- Seals the cover of a robot joint against dust and splashed water (IP54).
- The housing is a round barrel, 111 mm inside and 119.4 mm over its rim. The rim is cut off at 15° to square, so the sealing face is an oval.
- The cover has a parallel face. Screws pull it down onto metal posts, which fix the gap between the two faces at 1.35 mm.
- A lip on the cover, 110 to 111 mm across, reaches into the barrel.
- The cover comes off for service and must seal again.
- Room temperature, no oil.
- Needed: 9,000 a year.

Posts set the gap, so the seal must fill 1.35 mm whatever the castings' small errors, without pushing the cover off. Soft closed-cell EPDM foam does that: 2 mm sheet is squeezed by a third, and water cannot soak through it.

A flat ring cut on a steel-rule die is enough, because the rim is plane although it slants. Seen square to that plane, the round barrel becomes an ellipse, longer by 1/cos 15°. The ring is therefore 119 × 123.2 mm outside and 111 × 114.9 mm inside.

That gives a band about 4 mm wide over the whole rim. It ends just inside the rim's outer edge, and its inner edge lies close round the cover's lip, which keeps it centred.

CAD program (CadQuery, mm):

```python
"""Large cap gasket."""

import math
import cadquery as cq

SLANT = 15  # of each barrel's rear rim
GASKET = 2


class LargeJoint:
    barrel = 118
    # casting
    bore = 111


LARGE = LargeJoint()


def gasket_radii(j):
    return j.barrel / 2 + 0.5, j.bore / 2


j = LARGE

outer, inner = gasket_radii(j)
stretch = 1 / math.cos(math.radians(SLANT))

gasket = (
    cq.Workplane("XY")
    .ellipse(outer * stretch, outer)
    .ellipse(inner * stretch, inner)
    .extrude(GASKET)
)

result = gasket
```
